- Side wall of a closed chute that guides spent carrier tape down and out of a machine. Each chute has a left and a right wall; 800 walls a year in all.
- The chute slopes 53° to the horizontal. Floor and lid are 1 mm steel, 27 mm apart, and the walls join them permanently.
- Measured down the floor from its top edge, the outside half-width is 346 mm for the first 40 mm. It then narrows evenly to 176 mm at 278 mm down and stays so to the mouth at 298 mm.
- The narrowing clears two fork pockets whose inner faces stand 228 mm either side of the middle.
- Both ends of the chute are level once installed.
- Load: loose paper and plastic strip, sliding. Nothing may catch it.

Tape weighs almost nothing, so 1 mm DC01 is enough, and it matches the floor and lid it is welded to. The wall is a strip 27 mm high, laser-cut and bent twice by about 35°, once each way. The first bend turns it inward past the fork pocket, and the second brings it parallel again for the mouth.

Left and right walls would normally be a mirrored pair. Here the two bends are equal and opposite, and both ends are cut at the same 53° slant so that they lie level in the machine. The wall therefore looks the same when turned end for end, and one piece serves both sides.

Each end stops 2 mm short of the chute's own ends, so it cannot stand proud there. The sheet's thickness lies inside the given width, which keeps the outside clear of the pockets.

CAD program (CadQuery, mm):

```python
"""Chute side."""

import math
import cadquery as cq

LINER = 1
BANK_WINDOW_X = 347
CHUTE_SLOPE = 53
CHUTE_L = 298
CHUTE_D = 27
CHUTE_KNEE = 40
CHUTE_HALF = (BANK_WINDOW_X - 1, 176)  # at the top and at the mouth
CHUTE_SKEW = CHUTE_D / math.tan(math.radians(CHUTE_SLOPE))


def chute_edge(top, end):
    """The right edge of the chute, which is drawn lying flat, from y = top down to its mouth."""
    wide, narrow = CHUTE_HALF
    return [(wide, top), (wide, -CHUTE_KNEE), (narrow, CHUTE_KNEE - CHUTE_L - CHUTE_SKEW), (narrow, end)]


def upright(*points):
    """Selects the upright edges of the sheet at the points."""
    first, second = [cq.selectors.NearestToPointSelector((x, y, CHUTE_D / 2)) for x, y in points]
    return first + second


def make_chute_side():
    """Both its ends are level in the machine; turned end for end it is the left side too."""
    end, trim = -CHUTE_L - CHUTE_SKEW, 2
    near = chute_edge(0, end)
    (x1, y1), (x2, y2) = near[1:3]
    mitre = LINER * math.tan(math.atan2(x1 - x2, y1 - y2) / 2)
    far = [(x - LINER, y + dy) for (x, y), dy in zip(near, (0, mitre, mitre, 0))]

    sheet = (
        cq.Workplane("XY")
        .polyline(near + far[::-1])
        .close()
        .extrude(CHUTE_D)
        .edges(upright(far[1], near[2]))
        .fillet(LINER)
        .edges(upright(near[1], far[2]))
        .fillet(2 * LINER)
    )
    level_ends = (
        cq.Workplane("YZ")
        .polyline([(-trim, 0), (-CHUTE_SKEW - trim, CHUTE_D), (end + trim, CHUTE_D), (trim - CHUTE_L, 0)])
        .close()
        .extrude(CHUTE_HALF[0])
    )
    return sheet.intersect(level_ends)


result = make_chute_side()
```
